Design the right half of the upper edge cover for a flying stretcher's deck, behind its nose cap. Take x aft and y right from the deck's centre, and z from the frame's underside. It meets the lower shell at z = 73, where the deck is 1,900 x 784 mm with 103 mm corners and the bed well inside it is 1,780 x 570 with 60 mm corners. It runs from x = -395 to the tail, where the left half meets it at y = 0.

Frame ribs end at z = 96.5, under 2.5 mm of elastic adhesive. A 70 mm post, leaning 24 degrees aft and turned 7 degrees outward, passes the top at (878, 336). Its 12 mm clamp crosses the well's wall at (844, 285, 85). A switch with a nut 21 mm across flats drops in at (914, 120), on M4 screws 22 mm to either side. It sees sun, rain and heat; 100 a year.

At 100 a year a cover this long wants a cheap tool, so it is vacuum formed, in 2 mm ASA, which stands up to sunlight. The form is an upturned trough, open below, with 3 degrees of draft on both walls so that it leaves the mould. The edges are rounded by 18 mm outside and 8 mm at the well. Rib, adhesive and skin put the top at 96.5 + 2.5 + 2 = 101 mm.

The plastic must move with heat while the frame stays put, so neither post nor clamp touches it. Cut level, the leaning post is 77 mm long and 70 wide; its opening is 85 x 76, which leaves about 4 mm along and 3 across at the top. The opening is cut upright and the post leans, so the gap ahead of it narrows to 3.3 mm at the skin's underside. The clamp passes through a level slot, 20 mm long and 16 high, with 4 mm to either side of it and 2 mm above and below. A round 20 mm hole would leave a strip of wall only 85.4 - 10 - 73.1 = 2.3 mm high beneath it, which can crack in trimming or handling; the slot leaves 85.4 - 8 - 73.1 = 4.3 mm. The switch goes through a 25 mm hole, wide enough for the nut's corners, so it can be lifted out with its nut on. Two 6 mm holes beside it take rivet nuts.

The part in CadQuery (millimetres):

```python
"""Hull rim right."""

from math import cos, radians, sin, tan
import cadquery as cq

DOWN = (0, 0, -1)
AFT = (1, 0, 0)
BOTH = (-1, 1)


def polar(radius, angle, z=0):
    return cq.Vector(radius * cos(radians(angle)), radius * sin(radians(angle)), z)


RIVET_M4_D = 6
DECK_L, DECK_W, DECK_CORNER = 1900, 784, 103
SEAM = 73
RIM_H, RIM_R = 28, 18
WELL_L, WELL_W, WELL_CORNER, WELL_R = 1780, 570, 60, 8
SKIN, DRAFT, SEAM_GAP = 2, 3, 0.09  # each formed shell stops short of its seam by the gap
NOSE_END, NOSE_LAP = -375, 20
POST_ROOT, POST_LEAN, POST_HEADING = (833, 331, 0), 24, 7
EAR_W = 46
CLAMP_AT = (-30.2, 80)
CLAMP_SLEEVE = (12, 33)
CLAMP_SLOT = (20, 16)  # lower than it is long, to leave enough wall beneath it
POST_SLOT = (85, 76)
DECK_SWITCH_X = 914
DECK_SWITCH_Y = (-80, 120, -170)
SWITCH_PLATE_PITCH = 44
SWITCH_WAY_D = 25
SWITCH_SCREWS = [y + s * SWITCH_PLATE_PITCH / 2 for y in DECK_SWITCH_Y for s in BOTH]
SWITCH_DEPTH = 12


def rounded(length, width, corner):
    return cq.Sketch().rect(length, width).vertices().fillet(corner)


def deck_body(grow, skirt):
    """The deck's outer form above its seam, offset by grow, and run on past the seam by skirt."""
    spread = grow + skirt * tan(radians(DRAFT))
    return (
        cq.Workplane("XY", origin=(0, 0, SEAM - skirt))
        .placeSketch(rounded(DECK_L + 2 * spread, DECK_W + 2 * spread, DECK_CORNER + spread))
        .extrude(skirt + RIM_H + grow, taper=DRAFT)
        .faces(">Z")
        .edges()
        .fillet(RIM_R + grow)
    )


def rim_body(grow, skirt):
    spread = RIM_H * tan(radians(DRAFT)) - grow + grow * tan(radians(DRAFT))
    well = (
        cq.Workplane(cq.Plane((0, 0, SEAM + RIM_H + grow), AFT, DOWN))
        .placeSketch(rounded(WELL_L + 2 * spread, WELL_W + 2 * spread, WELL_CORNER + spread))
        .extrude(RIM_H + grow + skirt + 1, taper=DRAFT)
    )
    body = deck_body(grow, skirt).cut(well)
    well_edges = body.faces(">Z").val().innerWires()[0].Edges()
    return body.newObject(well_edges).fillet(WELL_R + grow)


# two halves that butt at the tail fit the router's table
half = cq.Workplane("XY", origin=(NOSE_END - NOSE_LAP, SEAM_GAP, 0)).box(
    DECK_L, DECK_W, 2 * SEAM, centered=False
)
rim = rim_body(0, -SEAM_GAP).cut(rim_body(-SKIN, 1)).intersect(half)

# Where the tail's post passes through the rim
post_centre = cq.Vector(*POST_ROOT) + polar((SEAM + RIM_H) * tan(radians(POST_LEAN)), POST_HEADING)
post_slot = (
    cq.Workplane("XY", origin=(post_centre.x, post_centre.y, 0))
    .slot2D(*POST_SLOT, angle=POST_HEADING)
    .extrude(2 * SEAM)
)

# Level slot for the clamp, drawn on the bed's side of the well's wall and facing it
post_frame = cq.Location(cq.Vector(*POST_ROOT), cq.Vector(0, 0, 1), POST_HEADING) * cq.Location(
    cq.Vector(0, 0, 0), cq.Vector(0, 1, 0), POST_LEAN
)
clamp_end = cq.Vector(CLAMP_AT[0], -EAR_W / 2 - CLAMP_SLEEVE[1] - 1, CLAMP_AT[1])
clamp_slot = (
    cq.Workplane(
        cq.Plane(
            (post_frame * cq.Location(clamp_end)).toTuple()[0],
            polar(1, POST_HEADING),
            polar(1, POST_HEADING + 90),
        )
    )
    .slot2D(*CLAMP_SLOT)
    .extrude(18)
)

rim = rim.cut(post_slot).cut(clamp_slot)

for d, row in ((SWITCH_WAY_D, DECK_SWITCH_Y), (RIVET_M4_D, SWITCH_SCREWS)):
    holes = (
        cq.Workplane("XY", origin=(0, 0, SEAM + RIM_H))
        .pushPoints([(DECK_SWITCH_X, y) for y in row if y > 0])
        .circle(d / 2)
        .extrude(-SWITCH_DEPTH)
    )
    rim = rim.cut(holes)

result = rim
```
